All 18 joints of a walking robot need a coupling between servo output and leg link, 54,000 a year. Put the datum on the output axis, in the plane of the link's inner face, z toward the link.

The output is a 20-tooth spline, 4.9 mm over the tips and 4.4 at the roots, with an M2 thread in its end. It ends at z = -1.2. The servo's gear dome, 11.4 mm across, has its top at z = -4.5, and a collar round the shaft stands 0.3 mm above it.

The link is 1.5 mm sheet with a round end 19.6 mm across. It has four 2.2 mm holes on a 14 mm circle and a central eye of at least 6.8 mm. It slides on sideways across the coupling's face.

The servo's clutch slips at 0.35 N m, in both directions. The robot is used indoors.

At 54,000 a year this is a moulded part. PA6 is tough enough for splines and for thread-forming screws, so there are no inserts.

It is a disc of 19.6 × 2.5 mm with a 10 mm hub that adds 1.5 mm, ending 0.2 mm above the servo's collar. The spline socket is 2.8 mm deep with a tapered mouth. At clutch slip the teeth carry 0.35 N m / 2.3 mm = 150 N, about 15 MPa over twenty flanks. A 1.2 mm floor above the socket takes the centre screw, which draws the disc home. The screw's head lies in the link's eye.

Four cored 1.6 mm holes on the 14 mm circle take the link screws, each with 12.5 N of shear at clutch slip. The thread is only 2.5 mm long, so tightening torque must be limited.

Pockets 1.4 mm deep between the holes even out the wall. A 0.3 mm chamfer on the rim lets the link slide on.

The part in CadQuery (millimetres):

```python
"""Drive disc. Its outer face lies on z = 0, the hub below."""

import math
import cadquery as cq

M2_CLEAR = 2.2
M2_PILOT = 1.6
SPLINE_D, SPLINE_ROOT, SPLINE_TEETH, SPLINE_TOP = 4.9, 4.4, 20, 16.3  # 20-tooth micro servo spline
FORK_IN = 17.5  # the link's inner face; like SPLINE_TOP, a height from the middle of the servo
DISC_D, DISC_T, DISC_CIRCLE = 19.6, 2.5, 14.0
HUB_D, HUB_H = 10.0, 1.5
POCKET_R, POCKET_W, POCKET_ARC, POCKET_DEPTH, DISC_FILLET = 6.9, 3.4, 12.0, 1.4, 0.5  # coring under the link


def spline_outline():
    points = [((SPLINE_ROOT if k % 2 else SPLINE_D) / 2 * math.cos(k * math.pi / SPLINE_TEETH),
               (SPLINE_ROOT if k % 2 else SPLINE_D) / 2 * math.sin(k * math.pi / SPLINE_TEETH)) for k in range(2 * SPLINE_TEETH)]
    return cq.Sketch().polygon(points + points[:1]).vertices().fillet(0.1)


def disc_pocket(angle):
    """The coring between two of a disc's screw holes, under z = 0."""
    half = math.radians(POCKET_ARC / 2)
    c, s = math.cos(half), math.sin(half)
    inner, outer = POCKET_R - POCKET_W / 2, POCKET_R + POCKET_W / 2
    tip_x = POCKET_R * c - POCKET_W / 2 * s
    tip_y = POCKET_R * s + POCKET_W / 2 * c
    return (
        cq.Workplane("XY")
        .moveTo(outer * c, -outer * s)
        .threePointArc((outer, 0), (outer * c, outer * s))
        .threePointArc((tip_x, tip_y), (inner * c, inner * s))
        .threePointArc((inner, 0), (inner * c, -inner * s))
        .threePointArc((tip_x, -tip_y), (outer * c, -outer * s))
        .close()
        .extrude(-POCKET_DEPTH)
        .faces("<Z").edges().fillet(DISC_FILLET)
        .rotate((0, 0, 0), (0, 0, 1), angle)
    )


hub = cq.Workplane("XY").circle(HUB_D / 2).extrude(-DISC_T - HUB_H)
disc = cq.Workplane("XY").circle(DISC_D / 2).extrude(-DISC_T).union(hub)
disc = (
    disc.edges("%CIRCLE").edges(">>Z[1]").edges(cq.selectors.RadiusNthSelector(0))
    .fillet(DISC_FILLET)
)
disc = disc.edges("<Z").chamfer(0.8)
disc = disc.edges(">Z").chamfer(0.3)  # lead-in for the link

# line to line; the output screw draws it home
spline = (
    cq.Workplane("XY", origin=(0, 0, SPLINE_TOP - FORK_IN))
    .placeSketch(spline_outline())
    .extrude(-DISC_T - HUB_H)
)
disc = disc.cut(spline)

# lead-in for the spline
lead_in = cq.Solid.makeCone(
    SPLINE_D / 2 + 0.15, SPLINE_ROOT / 2 - 0.05, 0.45, pnt=cq.Vector(0, 0, -DISC_T - HUB_H)
)
disc = disc.cut(cq.Workplane(obj=lead_in))

for k in range(4):
    disc = disc.cut(disc_pocket(45 + 90 * k))

disc = disc.faces(">Z").workplane(origin=(0, 0, 0)).hole(M2_CLEAR)
disc = (
    disc.faces(">Z").workplane(origin=(0, 0, 0))
    .polarArray(DISC_CIRCLE / 2, 0, 360, 4)
    .hole(M2_PILOT)  # cored, for thread-forming screws
)

result = disc
```
